A guitar case weighing 10 kg loaded is carried by this one part, which must bear 350 N and give a hand an opening of at least 90 x 35 mm. It swings on two 4 mm pins in line, each crossing a 15 mm gap between lugs, with the gaps' centres 116 mm apart; the pins are 12 mm out from the case's wall, and the lugs stand on plates 3 mm thick. Let go, it must fall flat along the wall and, with the case lying down, stay off the table, which is 57 mm below the pins; it works from -20 to 60 °C, and 20,000 are made a year.

Polypropylene, in an impact grade for the cold, is tough, light and kind to the hand, and at this volume an injection mould pays.

The legs are 14 mm wide, with 0.5 mm a side between the lugs, so the opening is 102 mm long. The handle ends 53 mm below the pins, 4 mm short of the table. Its grip is 20 mm high, so with the handle standing out the hand has 33 + 12 = 45 mm to the wall.

The section is 16 mm thick, which leaves 1 mm to the mounting plates when it hangs. The legs end 7 mm beyond the pins and clear those plates by 2 mm when it stands out.

A solid grip would sink and cool slowly, so it is cored from the side that faces the wall, with 3.4 mm walls. As a simple beam it sees 350 x 116 / 4 = 10,150 N mm, about 15 MPa. The 4.5 mm pin holes are drilled in a jig, which saves side cores in the mould.

CAD program (CadQuery, mm):

```python
"""Handle."""

import math
import cadquery as cq

HANDLE_PITCH = 116
HANDLE_DROP = 53
LEG_W, GRIP_H, HANDLE_T, HANDLE_WALL, HANDLE_HOLE = 14, 20, 16, 3.4, 4.5
SEAM_PITCH, SEAM_W, SEAM_DEEP = 76, 1, 0.4  # a seam marks each end of the grip
DRAFT = 1.5


def handle_outline(inset, top, z):
    """The U-shaped wire at one height."""
    a, b = (HANDLE_PITCH + LEG_W) / 2 - inset, (HANDLE_PITCH - LEG_W) / 2 + inset
    low, high = inset - HANDLE_DROP, GRIP_H - HANDLE_DROP - inset
    outer, inner = 25 - inset, 9 + inset
    return (
        cq.Workplane("XY", origin=(0, 0, z))
        .moveTo(-a, top)
        .lineTo(-a, low + outer)
        .tangentArcPoint((-a + outer, low), relative=False)
        .lineTo(a - outer, low)
        .tangentArcPoint((a, low + outer), relative=False)
        .lineTo(a, top)
        .lineTo(b, top)
        .lineTo(b, high + inner)
        .tangentArcPoint((b - inner, high), relative=False)
        .lineTo(-b + inner, high)
        .tangentArcPoint((-b, high + inner), relative=False)
        .lineTo(-b, top)
        .close()
        .val()
    )


def plug(inset, top, z, height, angle):
    """A U-shaped prism that narrows from z upward."""
    lean = height * math.tan(math.radians(angle))
    base = handle_outline(inset, top, z)
    tip = handle_outline(inset + lean, top - lean, z + height)
    return cq.Workplane(obj=cq.Solid.makeLoft([base, tip], True))


def handle_side(radius):
    """Half the thickness, with rolled leg ends and rounded edges."""
    side = plug(0, 7, 0, HANDLE_T / 2, DRAFT)
    side = side.faces(">Z").edges(">Y").fillet(6.5)
    return side.faces(">Z").edges().filter(lambda e: e.Center().y < -1).fillet(radius)


def seams():
    """The rings cut around the grip."""
    low, high, half = -HANDLE_DROP, GRIP_H - HANDLE_DROP, HANDLE_T / 2
    lean = half * math.tan(math.radians(DRAFT))
    core = (
        cq.Workplane("YZ")
        .polyline([
            (low, 0), (low + lean, -half), (high - lean, -half),
            (high, 0), (high - lean, half), (low + lean, half),
        ])
        .close()
        .offset2D(-SEAM_DEEP)
        .extrude(SEAM_PITCH, both=True)
    )
    core = core.edges("|X and >Z").fillet(5 - SEAM_DEEP)
    core = core.edges("|X and <Z").fillet(2 - SEAM_DEEP)
    return (
        cq.Workplane("XY", origin=(0, (low + high) / 2, 0))
        .pushPoints([(-SEAM_PITCH / 2, 0), (SEAM_PITCH / 2, 0)])
        .box(SEAM_W, GRIP_H + 10, HANDLE_T + 10)
        .cut(core)
    )


handle = handle_side(5).union(handle_side(2).rotate((0, 0, 0), (0, 1, 0), 180))
handle = handle.cut(seams())

core = plug(HANDLE_WALL, 3.5, -HANDLE_T / 2, HANDLE_T - HANDLE_WALL, 1)
handle = handle.cut(core.faces(">Z").edges().fillet(1.5))  # cored from the wall's side

handle = handle.cut(cq.Workplane("YZ").circle(HANDLE_HOLE / 2).extrude(HANDLE_PITCH, both=True))

result = handle
```
